Needed: 10,000 covers a year for the electronics of a pool robot. The owner sees this part and works the switch on it.

Datum: u across, v up the slope, w outward from the deck's face, in mm.

- Deck recess, corners at its floor: (±52.1, −59.8), (±68.1, −53.8), (±121.4, −53.8), (±93.2, 54.3). Its lower wall leans 9.7° in over the cover, and is 3.1 high at the outer corners.
- It closes on a box flange 3 thick, whose edge lies 2.2 inside the recess and which carries a soft gasket. The box's well is u ±76, v ±34.5.
- M3 threads in the deck at (0, 47.8), (±28.5, 47.8), (±87, 46.3), (±102, 0), (±111, −46.8), (±36.5, −53), (0, −53). The screws stand 13.5° off square, leaning up the slope, with 7 mm washers.
- A switch unit, 53.8 x 27.8 x 4.5, lies around v −2.5, from u −24.8 to 29. Its −u end is only 21.7 wide, and bears the stub of its moulding gate. Its magnet works a reed switch on the board below.
- Three 6.6 mm light pipes at u 0 and ±19.5, v 21.5.
- A label 0.5 thick covers switch and pipes.
- Sun, knocks, pool water, 0 to 54 °C.

The cover is thin, takes knocks and must stay flat between screws. I choose polycarbonate for toughness, injection moulded. It must be a UV-stabilised grade, as plain polycarbonate yellows and turns brittle in the sun.

The plate is 2.6 mm thick, and 2.1 mm under the label, with a skirt down to the deck that hides the box's flange. A rib 1.7 mm thick dips 6 mm into the well with 0.4 mm of play. It centres the cover and stiffens it along the gasket.

The cover has 0.3 mm of room at its foot, but the recess's lower wall leans in by 0.17 mm per mm of height. The 1.2° of draft that the other sides have would give back only 0.02, and at the outer corners, 3.1 mm up, cover and wall would overlap by 0.17 mm. So all faces along the lower edge have 8° of draft, which gives back 0.14 and leaves 0.2 mm of room there. The skirt behind them is still 1.2 mm thick where it meets the plate.

The switch needs no hole. Its unit sits in a pocket with a closed floor 1.8 mm thick, which the magnet works through. The light pipes do need holes, so these are a close fit for cement, and the label covers them.

The screws stand 13.5° off square to the face. A head on the sloping plate would bear on one side only, so each gets a small seat cut square to its own axis. The label lies in a recess 0.5 mm deep, flush with the face, where its edge is hard to pick at. The recess's lower edge lies at v −47, which leaves 0.8 mm of plastic to the seats of the three lowest screws, u 0 and ±36.5. A recess 0.7 mm longer would leave only 0.12 mm, too thin to mould reliably. The label's designer is asked to give the label the outline LABEL of the program below, with its slanted lower edges. It ends at v −46.8 and has 0.2 mm of room all round.

CAD program (CadQuery, mm):

```python
"""Control cover."""

import math
import cadquery as cq

COVER_Y, COVER_Z, COVER_TILT = -197, 155, 13.5
COVER = [(52, -59.5, 6), (68, -53.5, 6), (121, -53.5, 3), (93, 54, 3)]
LABEL = [(45, -46.8, 6), (60, -40.5, 6), (106.5, -40.5, 3), (84.5, 41, 3)]  # its lower edge keeps clear of the screws' seats
COVER_SCREWS = [(0, -150.5), (0, -248.5)] + [(s * x, y) for x, y in ((28.5, -150.5), (87, -152), (102, -197), (111, -242.5), (36.5, -248.5)) for s in (-1, 1)]
FLANGE_T = 3
COVER_T = 5.6
LABEL_T = 0.5
SCREW_RISE = 4.9
WASHER_D = 7
INDICATORS = [(u, 21.5) for u in (-19.5, 0, 19.5)]
PIPE_D = 6.6
SLIDER_V = -2.5
SLIDER_TRAVEL = 12
SLIDER_L = 33
SLIDER_W = 18.2
CHANNEL_W = 0.6
SLIDER_PLAY = 0.25
DETENT_U = 18
DETENT_LIFT = 2.8
CAGE_WALL = 1.5
WELL = (76, 34.5, -19)
BOND = 0.06
COVER_PLANE = cq.Plane((0, COVER_Y, COVER_Z), (1, 0, 0), (0, -math.sin(math.radians(COVER_TILT)), math.cos(math.radians(COVER_TILT))))


def tan(degrees):
    return math.tan(math.radians(degrees))


def seat_z(y):
    return COVER_Z + tan(COVER_TILT) * (y - COVER_Y)


def rounded(corners, z=0):
    """A closed wire through corners (u, v) or (u, v, radius), at the height z."""
    points, runs = [cq.Vector(*c[:2]) for c in corners], []
    for k, (p, c) in enumerate(zip(points, corners)):
        run = [p]
        if len(c) > 2 and c[2]:
            a, b = (points[k - 1] - p).normalized(), (points[(k + 1) % len(points)] - p).normalized()
            half = a.getAngle(b) / 2
            run = [p + a * (c[2] / math.tan(half)), p + (a + b).normalized() * (c[2] / math.sin(half) - c[2]), p + b * (c[2] / math.tan(half))]
        runs.append([(q.x, q.y) for q in run])
    wire = cq.Workplane("XY", origin=(0, 0, z)).moveTo(*runs[0][0])
    for k, run in enumerate(runs):
        if k:
            wire = wire.lineTo(*run[0])
        if len(run) == 3:
            wire = wire.threePointArc(run[1], run[2])
    return wire.close()


def inset(corners, by):
    """Counter-clockwise corners moved inward by one distance, or by one for each side."""
    by, moved = by if isinstance(by, list) else [by] * len(corners), []
    for k, c in enumerate(corners):
        p = cq.Vector(*c[:2])
        a, b = (p - cq.Vector(*corners[k - 1][:2])).normalized(), (cq.Vector(*corners[(k + 1) % len(corners)][:2]) - p).normalized()
        turn = a.cross(b).z
        q = p + (b * by[k - 1] - a * by[k]) * (1 / turn)
        radius = max(c[2] - math.copysign(1, turn) * (by[k] + by[k - 1]) / 2, 0.3) if len(c) > 2 and c[2] else 0
        moved.append((q.x, q.y, radius))
    return moved


def rect(u0, u1, v0, v1, radius=0):
    return [(u0, v0, radius), (u1, v0, radius), (u1, v1, radius), (u0, v1, radius)]


def symmetric(half):
    return half + [(-c[0], *c[1:]) for c in half[::-1]]


def loft(first, last):
    return cq.Workplane(obj=cq.Solid.makeLoft([first.val(), last.val()], True))


def drafted(corners, start, end, draft):
    """A prism that has the outline at start, and narrows toward end by the draft angle."""
    return loft(rounded(corners, start), rounded(inset(corners, abs(end - start) * tan(draft)), end))


def cover_screw_planes():
    """Under each screw's head, in the cover's coordinates; the screws stand upright."""
    up = COVER_PLANE.toLocalCoords(COVER_PLANE.origin + cq.Vector(0, 0, 1))
    return [cq.Plane(COVER_PLANE.toLocalCoords(cq.Vector(x, y, seat_z(y) + SCREW_RISE)), (1, 0, 0), up) for x, y in COVER_SCREWS]


def cover_holes(w):
    """Where the screws pass the height w."""
    return [(p.origin + p.zDir * ((w - p.origin.z) / p.zDir.z)).toTuple()[:2] for p in cover_screw_planes()]


def along_slide(half, v=SLIDER_V):
    """An outline that is symmetric about the slider's line, from its corners on one side."""
    return [(u, v - h) for u, h in half] + [(u, v + h) for u, h in half[::-1]]


def cage_room():
    """One side of the room inside the switch unit, in which its slider runs."""
    side, end = SLIDER_W / 2 + SLIDER_PLAY, (SLIDER_L + SLIDER_TRAVEL) / 2 + 0.8
    deep = side + DETENT_LIFT + SLIDER_PLAY
    return [(-end, side), (DETENT_U - 12, side), (DETENT_U - 8, deep), (DETENT_U + 9.5, deep)]


def cage_plan(grow=0):
    return inset(along_slide(cage_room()), -CAGE_WALL - grow)


def make_control_cover():
    cage_end = min(c[0] for c in cage_plan())
    drafts = [8] * 2 + [1.2] * 3 + [8] * 3  # for each side from COVER's first corner on; the lower ones clear the recess's wall, which leans in
    cover = (
        loft(rounded(symmetric(COVER)), rounded(inset(symmetric(COVER), [COVER_T * tan(d) for d in drafts]), COVER_T))
        .faces(">Z").edges().fillet(1)
        .cut(drafted(inset(symmetric(COVER), 1.5), 0, FLANGE_T, 3))
        .cut(rounded(inset(symmetric(LABEL), -0.2), COVER_T - LABEL_T).extrude(1))
        .union(drafted(well_plan(-0.4), FLANGE_T, -3, 2).cut(drafted(well_plan(-2.1), FLANGE_T, -3, -1)))  # pilots the cover in the well, and keeps it flat
        .union(drafted(cage_plan(2), FLANGE_T, CHANNEL_W - 1.8, 2))  # the switch's pocket is closed below
        .cut(drafted(cage_plan(BOND), CHANNEL_W, COVER_T, -1))
        .cut(drafted(rect(cage_end - 0.8, cage_end + 1, SLIDER_V - 2.5, SLIDER_V + 2.5), FLANGE_T, COVER_T, -1))  # clears the gate stub on the switch unit's end
        .cut(cq.Workplane("XY").pushPoints(INDICATORS).circle((PIPE_D + BOND) / 2).extrude(COVER_T))
    )
    seat_r, seat_h = (WASHER_D + 0.5) / 2, COVER_T + 1 - FLANGE_T
    for seat, mouth, at in zip(cover_screw_planes(), cover_holes(COVER_T), cover_holes(FLANGE_T + 0.9)):
        recess = cq.Workplane(obj=cq.Solid.makeCone(seat_r, seat_r + tan(1) * seat_h, seat_h, cq.Vector(*mouth, FLANGE_T), cq.Vector(0, 0, 1)))
        above_seat = cq.Workplane(seat).rect(20, 20).extrude(10)
        cover = cover.cut(recess.intersect(above_seat)).cut(cq.Workplane("XY").moveTo(*at).circle(3.7 / 2).extrude(COVER_T))
    return cover


def well_plan(t):
    return rect(-WELL[0] - t, WELL[0] + t, -WELL[1] - t, WELL[1] + t, 4 + t)


result = make_control_cover()
```
